- Job: share the positive supply of an eight-motor drone between two battery packs and its loads, at up to 60.9 V.
- Datum: hub centre, angles from the x axis, heights from the tops of the posts.
- It rests on four insulating M4 posts, 8 mm across flats, at radius 92 mm, at 45, 135, 225 and 315 degrees.
- M6 ring terminals, 1.5 mm thick, land on top at the same radius: eight motor leads at 29.5 degrees and every 45 from there, packs at 7 and 187, one small feed at 277. Nothing can be reached from below.
- Current: 240 A in from each pack and 60 A out to each motor, continuous in hover; twice that in bursts.
- The opposite pole's conductor begins at radius 113.5 mm.
- Damp air, vibration. 150 a year.

The terminals lie on a circle, so the conductor is a closed ring. Each pack's 240 A splits both ways, and no part of the ring carries much more than 120 A in hover. An 8 x 6 mm copper section then sees 120 / 48 = 2.5 A/mm², and 5 in bursts.

The ring is laser cut from 6 mm copper plate, which needs no tooling at 150 a year, and tinned against corrosion at the contacts.

It widens to 17 mm round bosses at every screw, which give the ring terminals a flat seat and leave more copper beside each hole than in the ring itself. The eleven terminal holes are tapped M6 in the copper, because nuts underneath couldn't be held. The 6 mm plate gives one full diameter of thread. The four post holes are 4.5 mm clear. The bosses end at radius 100.5 mm, 13 mm short of the other pole.

The model, in CadQuery:

```python
"""Plus bus."""

import math
import cadquery as cq


def polar(r, angle):
    return r * math.cos(math.radians(angle)), r * math.sin(math.radians(angle))


CLEAR = {3: 3.4, 4: 4.5, 5: 5.5, 6: 6.6}  # ISO 273 clearance holes
ARMS = 8
ARM_ANGLES = [360 / ARMS * (k + 0.5) for k in range(ARMS)]
BUS_T = 6
BUS_W = 8
BUS_BOSS = 17
PLUS_R = 92
PLUS_TURN = 7
BUS_POST_ANGLES, PACK_ANGLES, AUX_ANGLE = (45, 135, 225, 315), (0, 180), 270
PLUS_POSTS = [polar(PLUS_R, angle) for angle in BUS_POST_ANGLES]


def bus_terminals(r, turn):
    """Eight arms, two packs, and the hub board's feed."""
    return [polar(r, angle + turn) for angle in (*ARM_ANGLES, *PACK_ANGLES, AUX_ANGLE)]


posts = PLUS_POSTS
terminals = bus_terminals(PLUS_R, PLUS_TURN)

result = (
    cq.Workplane("XY")
    .circle(PLUS_R + BUS_W / 2)
    .circle(PLUS_R - BUS_W / 2)
    .extrude(BUS_T)
    .pushPoints(posts + terminals)
    .circle(BUS_BOSS / 2)
    .extrude(BUS_T)
    .faces(">Z")
    .workplane(origin=(0, 0, BUS_T))
    .pushPoints(posts)
    .hole(CLEAR[4])
    .pushPoints(terminals)
    .hole(6)
)
```
